Operators take over a guided vehicle from a button box on a post. This piece holds the box on the post.

- Post: steel tube, 25 mm diameter. Its upper straight leg is 200 mm long, and the piece sits on its side.
- Button box: 76 mm wide, 290 mm long, 0.7 kg. It lies parallel to the leg, with its centre 120 mm up the leg.
- The box's centre line runs 25 mm to one side of the post's, to keep clear of moving equipment.
- The box has two M6 threads in its back, 12 mm deep, on its centre line and 60 mm either side of its middle. Screws enter from the post's side.
- It must stand up to firm button presses and knocks.
- Indoor use; 24 a year.

The 25 mm offset makes a simple flat plate possible. The tube lies along one edge, and its near side stays 12.5 mm from the screw line. A 10 mm M6 head therefore clears it by 7.5 mm, and a straight key reaches it.

I make the plate 76 mm wide, like the box, so no edge shows from the front and the tube still lies within it. It is 150 mm long. That reaches 15 mm past each screw and covers the leg from 45 to 195 mm, which gives a long weld against knocks.

S355 welds readily to the steel tube. At 5 mm thick it leaves 11 mm of a 16 mm screw for the box's 12 mm thread. Two 6.6 mm holes and 8 mm corners complete it, all laser-cut.

The part in CadQuery (millimetres):

```python
"""Pendant plate."""

import cadquery as cq

PENDANT_PLATE = (76, 150, 5)
PENDANT_PITCH = 60
CLEAR = {3: 3.4, 4: 4.5, 5: 5.5, 6: 6.6, 8: 9, 10: 11, 12: 13.5, 20: 22}  # ISO 273 medium

PENDANT_HOLES = [(0, s * PENDANT_PITCH) for s in (-1, 1)]

plate = (
    cq.Workplane("XY")
    .box(*PENDANT_PLATE, centered=(True, True, False))
    .edges("|Z")
    .fillet(8)
    .faces(">Z")
    .workplane(origin=(0, 0, 0))
    .pushPoints(PENDANT_HOLES)
    .hole(CLEAR[6])
)

result = plate
```
